- Bearing for the last joint of a robotic finger: a 1.97 mm hardened pin turns in it, 0 to 90°, slowly.
- Two bushes sit in the inner link, one flush with each outer face. The link is 8.8 mm wide there.
- A pulley slot divides the link, from 0.25 mm on one side of its middle to 1.65 mm on the other. A bush must not reach into it.
- On the face nearer the slot a ring magnet with a 3.6 mm bore surrounds the bush, in a recess 8.1 mm across and 1.05 mm deep.
- The pulley presses on the pin with up to 110 N, 0.7 mm off the middle. A sideways knock of 50 N, 18 mm out, tilts the pin in its bushes.
- The bush must stay put without adhesive.
- No lubrication schedule; dry laboratory. 100 a year.

The magnet's 3.6 mm bore limits the outside: 3.52 mm leaves a little room. In a 3.5 mm hole that is a 0.02 mm press, which holds the bush without glue. The wall is 0.76 mm.

On the narrow side the link's outer face is 4.4 − 1.65 = 2.75 mm from the pulley slot. A length of 2.5 mm ends 0.25 mm short of the slot, and the same bush suits the other side.

The magnet's recess leaves the narrow side's bush only 2.5 − 1.05 = 1.45 mm in its hole, and 1.3 mm of that grips, short of the chamfer. At a press of about 150 MPa and a friction of 0.1 it still takes π × 3.5 × 1.3 × 150 × 0.1 = 214 N to push it out.

The nearer bush takes about 61 % of the 110 N, or 67 N. Over 2 × 2.5 mm that is 13 MPa, modest for phosphor bronze at this slow swing. The knock briefly puts 50 × 18 / 6.3 = 143 N on each bush, or 29 MPa on average.

It is turned from bar with a plain 2 mm bore, which gives the pin 0.03 mm of running room before the press closes it slightly. The outer edges are chamfered 0.15 mm so it starts square in the press.

The part in FreeCAD (millimetres):

```python
"""Tip bush."""

import FreeCAD as App
import Part
from FreeCAD import Vector

PRESS = 0.02  # a pressed shaft over its hole
PIN = 2
BUSH_D, BUSH_L, BUSH_EDGE = 3.5, 2.5, 0.15


def tube(d, bore, length, edge):
    part = Part.makeCylinder(d / 2, length)
    rims = [e for e in part.Edges if isinstance(e.Curve, Part.Circle)]
    part = part.makeChamfer(edge, rims)
    return part.cut(Part.makeCylinder(bore / 2, length + 2, Vector(0, 0, -1)))


result = tube(BUSH_D + PRESS, PIN, BUSH_L, BUSH_EDGE)
Part.show(result)
```
